- A spherical propellant tank, 650 mm in outer radius with a 5 mm aluminium wall, carries a support tube on its top. This piece lies between them and spreads the load into the thin wall. The tank is welded from two halves, and their seam runs over its top, under this piece.
- Datum: the tank's top point. The tube stands upright over it, 200 mm outside with a 4 mm wall. Its upper end is partly open.
- The tube pushes down with up to 18 kN when 4 g along the stack meets 1 g across.
- Tank, doubler and tube are joined for good. No air may stay shut in between, since the stack goes to vacuum.
- Four tanks a stack, one stack a year.

A thin shell bends over a length of about √(650 × 5) = 57 mm beside a ring of load. The doubler has to reach further than that past the tube. Its rim lies at 170 mm radius, 70 mm outside the tube, and there the 18 kN has thinned from 29 to 17 N/mm.

It is 10 mm thick, so under the tube there are 15 mm of metal where the tank alone has 5.

The piece is a shallow bowl, spun from 5052 sheet over a mandrel; for four copies a press tool would not pay. Its inner radius is 650.12 mm, 0.12 mm more than the tank's. Laid down, it bears round its middle hole and by the drawing stands only 0.004 mm off at the rim. Spinning strays by more than that, so it is clamped down and tacked round the rim before it is welded. The tank's seam would hold it off and let it rock: the bead must be ground flush under the piece, and the seam leak-tested, before the doubler covers it. A hole 20 mm across in the middle lets the air out from under it, into the tube and away at the tube's upper end.

The part in CadQuery (millimetres):

```python
"""Tank doubler, drawn rim up: it is turned over to lie on the tank. The origin is the pole of its inner face, 0.12 off the tank's top point."""

import math
import cadquery as cq

SEAT_GAP = 0.12  # between a shell and the doubler that is welded on it
TANK_R = 645
TANK_T = 5
STAGE_DOUBLER_T = 10


def sin(angle):
    return math.sin(math.radians(angle))


def cos(angle):
    return math.cos(math.radians(angle))


def dome(r, t, mouth, rim):
    """A spun bowl of inner radius r with its pole on the origin, from a hole of radius mouth out to radius rim."""
    first, last = math.degrees(math.asin(mouth / r)), math.degrees(math.asin(rim / r))
    inner, outer = [[(size * sin(a), r - size * cos(a)) for a in (first, (first + last) / 2, last)] for size in (r, r + t)]
    return (
        cq.Workplane("XZ")
        .moveTo(*inner[0])
        .threePointArc(inner[1], inner[2])
        .lineTo(*outer[2])
        .threePointArc(outer[1], outer[0])
        .close()
        .revolve(360, (0, 0, 0), (0, 1, 0))
    )


TANK_OUT = TANK_R + TANK_T

r, t, mouth, rim = TANK_OUT, STAGE_DOUBLER_T, 10, 170

result = dome(r + SEAT_GAP, t, mouth, rim)
```
